Each end of a laminator's stand rests on one of these, lying front to back on two castors. Measure from its mid-length.

- Castors: M12 stems, 230 mm to the front and rear, seating at 85 mm above the floor. The wheels trail 20 mm.
- A tapped steel pad, 32 x 44 mm and 10 mm thick, is welded inside above each stem, and must be put in from the end.
- Post: 40 x 60 mm tube, its long side front to back, welded on at the middle with its lower end 145 mm above the floor.
- Sheet caps are welded over both ends afterwards.
- Load: 1.35 kN of machine and a 200 N board. On the point of tipping, two castors carry all of it, one on each foot.
- Powder coated; indoor floors.
- 2,400 a year.

With the machine about to tip, one castor here carries about 780 N. Its wheel may trail outward to 250 mm, which is 220 mm from the post's face: 172 N·m. Tube of 40 x 60 x 2 mm in S235, standing on its narrow side, has about 6,100 mm³, so the stress is 28 MPa. It also fills the 60 mm between castor seat and post, and matches the post's width for welding.

The tube is 510 mm long, 25 mm past each stem, so the 44 mm pads lie wholly inside. The 36 mm between its walls takes their 32 mm width.

Both ends are sawn at 45 degrees from the top down to a square nose 23 mm high, which still lets the pad in. Only the bottom wall is drilled, 13.5 mm for each M12 stem; the pads have the threads.

CAD program (CadQuery, mm):

```python
"""Foot."""

from math import radians, tan
import cadquery as cq

tube_wall = 2
tube_r = 4
leg_w = 40
leg_d = 60
foot_l = 510
nose_h = 23
nose_angle = 45
castor_y = 230
clear = {5: 5.5, 6: 6.6, 8: 9, 12: 13.5}  # clearance holes
nose_run = (leg_d - nose_h) / tan(radians(nose_angle))


def make_box_tube(w, h, length):
    outer = cq.Workplane("XY").box(w, length, h).edges("|Y").fillet(tube_r)
    inner = (
        cq.Workplane("XY")
        .box(w - 2 * tube_wall, length, h - 2 * tube_wall)
        .edges("|Y")
        .fillet(tube_r - tube_wall)
    )
    return outer.cut(inner)


side = (
    cq.Workplane("YZ")
    .polyline(
        [
            (-foot_l / 2, 0),
            (foot_l / 2, 0),
            (foot_l / 2, leg_d - nose_run),
            (foot_l / 2 - nose_run, leg_d),
            (-foot_l / 2 + nose_run, leg_d),
            (-foot_l / 2, leg_d - nose_run),
        ]
    )
    .close()
    .extrude(leg_w, both=True)
)

castor_holes = (
    cq.Workplane("XY")
    .pushPoints([(0, -castor_y), (0, castor_y)])
    .circle(clear[12] / 2)
    .extrude(tube_wall)
)

foot = (
    make_box_tube(leg_w, leg_d, foot_l)
    .translate((0, 0, leg_d / 2))
    .intersect(side)
    .cut(castor_holes)
)

result = foot
```
